Background: a robot's push rod pulls on two forks, and each fork needs an axle. That is 120 axles a year.

Requirements, measured from the fork's near face:
- Fork 124 mm over its ears. Each ear is 24 mm thick, with a 60 mm bore and a pocket in its outer face, 70 mm across and 8 deep. Nothing may stand out of the pockets.
- A matched pair of taper roller bearings, 50 mm bore and 52 wide, sits in the middle, from 36 to 88 mm.
- A shaft seal on the near side runs on a 60 mm diameter.
- On the far side a sleeve, 50 mm bore, 60 outside and 28 long, fills the ear. A retaining disc with an M12 screw closes the stack at 116 mm.
- Load 100 kN at the bearing, swinging, repeated every cycle.
- It must go in from the near side with the rod in place.

Because it enters from one side, the pin steps down along its length: a 68 mm head, 60 mm for 28 mm, then 50 mm for 79 mm. The 60 part fills the near ear, carries the seal and ends in a shoulder that locates the bearing. The loose sleeve gives the far ear the same support.

Each ear takes 50 kN, with 46 mm from the middle of its bore to the pin's middle. With the load spread over the 52 mm bearing, the moment is 50 × (46 - 13) = 1,650 N m, or 134 MPa in the 50 mm section. I choose 42CrMo4, quenched and tempered to at least 900 MPa, for the repeated load.

The head is 8 mm thick and lies flush in its pocket. The far end stops 1 mm short of the stack, so the retaining disc clamps sleeve and bearing, with an M12 thread 26 mm deep. The pin is turned between chuck and tailstock, and both seats are ground to m6. A grinding wheel can't reach into a sharp inner corner, and one at the bearing's shoulder would invite a fatigue crack. So each seat has a relief groove at its corner, under the head and at the shoulder, 2.5 mm wide and 0.3 mm deep, with a 0.8 mm radius and a run-out at 15 degrees. The radius stands 0.5 mm above the seat, which the chamfers on the ear's bore and the bearing's ring clear, at 0.8 mm or more.

The shoulder is 20 mm from the middle of the ear's bore, so the moment there is 50 × 20 = 1,000 N m, or 84 MPa in the 49.4 mm that the groove leaves. The radius raises that about 2.8 times, to 235 MPa. The steel bears some 270 MPa at this size and finish, even if the load reverses fully.

The part in FreeCAD (millimetres):

```python
"""Fork pin. z = 0 is the underside of its head, 8 mm inside the fork's near face; z points to the far ear."""

import FreeCAD as App
import Part
from FreeCAD import Vector
import math

PITCH = {12: 1.75}
FIT = 0.02
PUSH_BEARING = (50, 85, 52)    # matched pair of 33110: C 147 kN and C0 244 kN, for 100 kN at full reach
PUSH_SEAL = (60, 75, 8)
FORK_WIDTH = 124
FORK_POCKET = 8
FORK_HEAD = 68


def turned(profile):
    """A solid of revolution about z from (radius, z) corners."""
    points = [Vector(r, 0, z) for r, z in profile]
    face = Part.Face(Part.makePolygon(points + points[:1]))
    return face.revolve(Vector(0, 0, 0), Vector(0, 0, 1), 360)


def point(r):
    return r / math.tan(math.radians(59))


CHAMFER = 0.6                  # lead-in on every edge
FORK_BODY = (FORK_WIDTH - PUSH_BEARING[2]) // 2 - FORK_POCKET
RELIEF_WIDTH, RELIEF_DEPTH, RELIEF_R = 2.5, 0.3, 0.8   # the groove at each ground seat's inner corner, for the wheel's run-out and against fatigue
SEAT_CORNERS = [((PUSH_SEAL[0] + FIT) / 2, 0), ((PUSH_BEARING[0] + FIT) / 2, FORK_BODY)]   # radius and z: under the head, and at the bearing's shoulder


def relieved(corners):
    """The outside with a groove at each seat's corner, which runs out at 15 degrees."""
    points, floor = [], RELIEF_WIDTH - RELIEF_DEPTH / math.tan(math.radians(15))
    for r, z in corners:
        points += [(r - RELIEF_DEPTH, z), (r - RELIEF_DEPTH, z + floor), (r, z + RELIEF_WIDTH)] if (r, z) in SEAT_CORNERS else [(r, z)]
    return points


start, end = -8, 2 * FORK_BODY + PUSH_BEARING[2] - 1
head = FORK_HEAD / 2
(seal, _), (bearing, _) = SEAT_CORNERS

profile = relieved([
    (0, start),
    (head - CHAMFER, start), (head, start + CHAMFER),
    (head, -CHAMFER), (head - CHAMFER, 0),
    (seal, 0),
    (seal, FORK_BODY - CHAMFER), (seal - CHAMFER, FORK_BODY),
    (bearing, FORK_BODY),
    (bearing, end - CHAMFER), (bearing - CHAMFER, end),
    (0, end),
])
piece = turned(profile)

for r, z in SEAT_CORNERS:   # the groove's corner is the smallest circle in its plane
    corner = [e for e in piece.Edges
              if isinstance(e.Curve, Part.Circle)
              and abs(e.Curve.Center.z - z) < 0.01
              and abs(e.Curve.Radius - (r - RELIEF_DEPTH)) < 0.01]
    piece = piece.makeFillet(RELIEF_R, corner)

# M12 thread in the far end; the drill goes past it
core, floor = 10.2 / 2, end - 26
past = floor - 3 * PITCH[12]
tap = turned([(0, end), (6, end), (6, floor), (core, floor), (core, past), (0, past - point(core))])

# blind hole in the head
drill = turned([(0, start), (4, start), (4, -2), (0, -2 + point(4))])

result = piece.cut(tap).cut(drill)
Part.show(result)
```
